- Job: the fixed body of a small hanging delta robot. It carries three geared steppers and three limit switches.
- Datum: vertical centre line, at shaft height. Each leg has x outward and y along its shaft; legs are 120° apart.
- Motors: shaft at x 35.5; can 28 mm across and 19 mm long, axis at x 27.5; front face at y -5.9. Two M3 ears, 17.5 mm above and below. A 17 mm wide cover reaches 17 mm inward from the can's axis. Five leads, 1.2 mm thick, leave its inner end.
- An arm turns on each shaft from y -1.9, 73° up to 75° down; its hub sweeps a 7 mm radius.
- Switches: backs at y -1.1, on the arm's side; two M2.3 screws 9.5 mm apart, their middle at x 24.5, 36.5 mm up, on a line leaning 20° outward. Each switch is 19.8 x 10.2 mm and 6.4 mm thick; its tags reach 7.4 mm inward from that line.
- Hanger: channel 10 mm wide, along leg 1's x, underside 55 mm up; M3 cross hole 60 mm up; two M3 web holes 14 mm apart.
- Loads: 3 N hanging; 0.048 N m from each motor. Motors reach 65 °C.
- 20 a year.

Three motors, three switches and a hanger must keep their places to each other, so I make one piece. Its undercuts and the 20 a year suit filament printing. PETG stands the 65 °C motors; PLA would soften.

A column 41 mm across is cut away for the motor covers. Three wings, 5.4 mm thick, carry the ears. Each narrows to about 26 mm from the centre line at shaft height, which clears the turning hub.

A seat 0.6 mm deep, in the motor's outline, places the motor and stops it from turning. Hexagonal seats 2 mm deep hold the nuts, leaving 5.4 - 0.6 - 2 = 2.8 mm of plastic under the clamp.

On top, a saddle 21 mm long takes the channel's web. Two upright screws draw the web onto it, so the base hangs level by its shape and can't hinge on the cross screw. Lugs 5 mm thick, 10.1 mm apart, hold that screw.

It prints upright on supports.

The model, in build123d:

```python
"""Base."""

import math
from build123d import *

LEGS = (1, 2, 3)
LEG_STEP = 120
SHOULDER_R = 35.5
M3_CLEAR = 3.4
M3_PILOT = 2.5
NUT_AF = 5.5
M23_PILOT = 1.9
LEAD_IN = 0.4  # chamfer of mouths and of the lugs' edges, and the play round a motor's cover
CAN_D = 28
CAN_OFFSET = 8
EAR_PITCH = 35
EAR_W = 7
COVER_OUT = 17
COVER_FLANGE_W = 17.1
CAN_R = SHOULDER_R - CAN_OFFSET
SWITCH_L = 19.8
SWITCH_H = 10.2
SWITCH_FOOT = 2.9
SWITCH_TOP = SWITCH_H - SWITCH_FOOT
SWITCH_PITCH = 9.5
SWITCH_AT, SWITCH_TILT = (24.5, 36.5), 20
RAIL_W = 10
RAIL_Z = 60
COLUMN_R, BASE_BOTTOM, BASE_TOP, TOP_ROUND = 20.5, -23, 49, 1
WING_Y, WING_T, WING_ROUND = -6.5, 5.4, 0.5
NUT_SINK = 2  # hexagonal seats of the nuts' own size: pushed in, they stay and can't turn
SEAT_DEPTH, SEAT_PLAY, SEAT_TAPER = 0.6, 0.2, 20  # a shallow seat of the motor's outline places and clocks it
MOTOR_Y = WING_Y + SEAT_DEPTH
EAR_PAD_R, WING_WAIST, WAIST_R = 5.5, 25, 10
BAY_X, BAY_TOP, BAY_SLOPE = 5.5, 22.6, 35  # the room for a motor's cover and leads
LOBE_R, LOBE_ARC = 11.5, 130
TAB_HALF, NICHE_BACK, NICHE_FLOOR = 10, 10, 11  # from the middle of the switch's holes
LUG_W, LUG_T, LUG_GAP, LUG_FOOT = 13, 5, RAIL_W + 0.1, 2
SADDLE_L, SADDLE_PITCH, SADDLE_TOP = 21, 14, RAIL_Z - RAIL_W / 2  # between the lugs; two screws draw the rail's web onto it, which levels the base
SADDLE_HOLE_DEPTH = 10
HANGING = (Align.CENTER, Align.CENTER, Align.MAX)
SWITCH_SEAT = Plane((SWITCH_AT[0], WING_Y + WING_T, SWITCH_AT[1]), x_dir=Vector(0, 0, 1).rotate(Axis.Y, SWITCH_TILT), z_dir=(0, 1, 0)).location


def turned(leg):
    return Rot(0, 0, LEG_STEP * (leg - 1))


def point(place, x=0, y=0, z=0):
    return (place * Pos(x, y, z)).position


def wing():
    """The plate that carries one motor by its ears and, above it, one switch."""
    root, corner, foot = (point(SWITCH_SEAT, x, y) for x, y in ((TAB_HALF, -NICHE_BACK), (TAB_HALF, SWITCH_TOP), (-1.5 * TAB_HALF, SWITCH_TOP)))
    ear, waist = Vector(CAN_R, EAR_PITCH / 2), Vector(WING_WAIST, 0)
    slant = math.asin(EAR_PAD_R / (ear - waist).length)
    touch = waist + (ear - waist).rotate(Axis.Z, -math.degrees(slant)) * math.cos(slant)
    with BuildPart() as plate:
        with BuildSketch(Plane.XZ.offset(-WING_Y)) as side:
            Polygon((0, BASE_BOTTOM), (CAN_R, BASE_BOTTOM), (touch.X, -touch.Y), waist, touch, (foot.X, foot.Z), (corner.X, corner.Z), (root.X, BASE_TOP), (0, BASE_TOP), align=None)
            fillet(side.vertices().sort_by_distance(waist)[0], WAIST_R)
            with Locations(ear, (ear.X, -ear.Y)):
                Circle(EAR_PAD_R)
            fillet([side.vertices().sort_by_distance(at)[0] for at in (ear + (0, EAR_PAD_R), (corner.X, corner.Z))], TOP_ROUND)
        extrude(amount=-WING_T)
        rims = plate.faces().filter_by(Plane.XZ).edges()
        fillet([edge for edge in rims if edge.center().X > COLUMN_R and edge.center().Z > BASE_BOTTOM + 1], WING_ROUND)
    return plate.part


def lug():
    """One cheek of the fork that holds the rail, on a sloping foot."""
    with BuildPart() as cheek:
        with BuildSketch(Plane.XZ):
            with Locations((0, RAIL_Z)):
                Circle(LUG_W / 2)
                Rectangle(LUG_W, RAIL_Z - BASE_TOP, align=(Align.CENTER, Align.MAX))
        extrude(amount=LUG_T / 2, both=True)
        chamfer(cheek.edges().filter_by_position(Axis.Z, BASE_TOP + LUG_FOOT, RAIL_Z + LUG_W).filter_by(Axis.Y, reverse=True), LEAD_IN)
        with BuildSketch(Plane.XY.offset(BASE_TOP)):
            Rectangle(LUG_W + 2 * LUG_FOOT, LUG_T + 2 * LUG_FOOT)
        extrude(amount=LUG_FOOT + LEAD_IN, taper=45)
    return cheek.part


def motor_bay():
    """What the column gives up to a motor's cover and leads; the corner beside it is rounded."""
    centre = Vector(BAY_X - LOBE_R, WING_Y)
    with BuildPart() as bay:
        with BuildSketch(Plane.XY.offset(BASE_BOTTOM)):
            with BuildLine():
                lobe = CenterArc(centre, LOBE_R, -LOBE_ARC, LOBE_ARC)
                Polyline(lobe @ 1, (CAN_R, WING_Y), (CAN_R, -CAN_R), ((lobe @ 0).X, -CAN_R), lobe @ 0)
            make_face()
        extrude(amount=BAY_TOP - BASE_BOTTOM)
        split(bisect_by=Plane((BAY_X - 1, 0, BAY_TOP), z_dir=Vector(0, 0, 1).rotate(Axis.Y, -BAY_SLOPE)), keep=Keep.BOTTOM)
    return bay.part


def motor_seat():
    """The outline of a 28BYJ-48's can, ears and cover about the can's axis, flaring from the seat's floor as a lead-in."""
    with BuildPart() as seat:
        with BuildSketch():
            Circle((CAN_D + SEAT_PLAY) / 2)
        extrude(amount=SEAT_DEPTH, taper=-SEAT_TAPER)
        with BuildSketch():
            SlotCenterToCenter(EAR_PITCH, EAR_W + SEAT_PLAY, rotation=90)
        extrude(amount=SEAT_DEPTH, taper=-SEAT_TAPER)
        Box(COVER_OUT + LEAD_IN, COVER_FLANGE_W + 2 * LEAD_IN, SEAT_DEPTH, align=(Align.MAX, Align.CENTER, Align.MIN))
    return seat.part


def nut_seat():
    """A hexagon with a flared mouth, from its floor."""
    with BuildPart() as seat:
        with BuildSketch():
            RegularPolygon(NUT_AF / 2, 6, major_radius=False, rotation=30)
        extrude(amount=NUT_SINK - LEAD_IN)
        extrude(seat.faces().sort_by(Axis.Z)[-1], LEAD_IN, taper=-45)
    return seat.part


plate, cheek, bay, seat, hexagon = wing(), lug(), motor_bay(), motor_seat(), nut_seat()
with BuildPart() as base:
    with BuildSketch(Plane.XY.offset(BASE_BOTTOM)):
        Circle(COLUMN_R)
    extrude(amount=BASE_TOP - BASE_BOTTOM)
    fillet(base.edges().sort_by(Axis.Z)[-1], TOP_ROUND)
    for leg in LEGS:
        add(turned(leg) * bay, mode=Mode.SUBTRACT)
        with Locations(turned(leg) * SWITCH_SEAT * Pos(-NICHE_FLOOR, -NICHE_BACK)):
            Box(2 * SWITCH_L, SWITCH_L, 1.5 * COLUMN_R, align=Align.MIN, mode=Mode.SUBTRACT)  # niche for the switch and its tags
    with PolarLocations(0, len(LEGS)):
        add(plate)
    with GridLocations(0, LUG_GAP + LUG_T, 1, 2):
        add(cheek)
    with Locations(Plane.XZ.location * Pos(0, RAIL_Z)):
        Cylinder(M3_CLEAR / 2, LUG_GAP + 2 * LUG_T, mode=Mode.SUBTRACT)
    with BuildSketch(Plane.XY.offset(BASE_TOP)):  # the rail's saddle
        RectangleRounded(SADDLE_L, LUG_GAP, (SADDLE_L - LUG_W) / 2)
    extrude(amount=SADDLE_TOP - BASE_TOP)
    with Locations((0, 0, SADDLE_TOP)), GridLocations(SADDLE_PITCH, 0, 2, 1):
        CounterSinkHole(M3_PILOT / 2, M3_PILOT / 2 + LEAD_IN, SADDLE_HOLE_DEPTH, 90)
    for leg in LEGS:
        with Locations(turned(leg) * Pos(CAN_R, MOTOR_Y) * Rot(90, 0, 0)):
            add(seat, mode=Mode.SUBTRACT)
        with Locations(turned(leg) * Pos(CAN_R, WING_Y + WING_T - NUT_SINK) * Rot(-90, 0, 0)), GridLocations(0, EAR_PITCH, 1, 2):
            Cylinder(M3_CLEAR / 2, WING_T - NUT_SINK, align=HANGING, mode=Mode.SUBTRACT)  # 28BYJ-48 ears
            add(hexagon, mode=Mode.SUBTRACT)
        with Locations(turned(leg) * SWITCH_SEAT), GridLocations(SWITCH_PITCH, 0, 2, 1):
            Cylinder(M23_PILOT / 2, WING_T, align=HANGING, mode=Mode.SUBTRACT)  # subminiature switch pattern

result = base.part
```
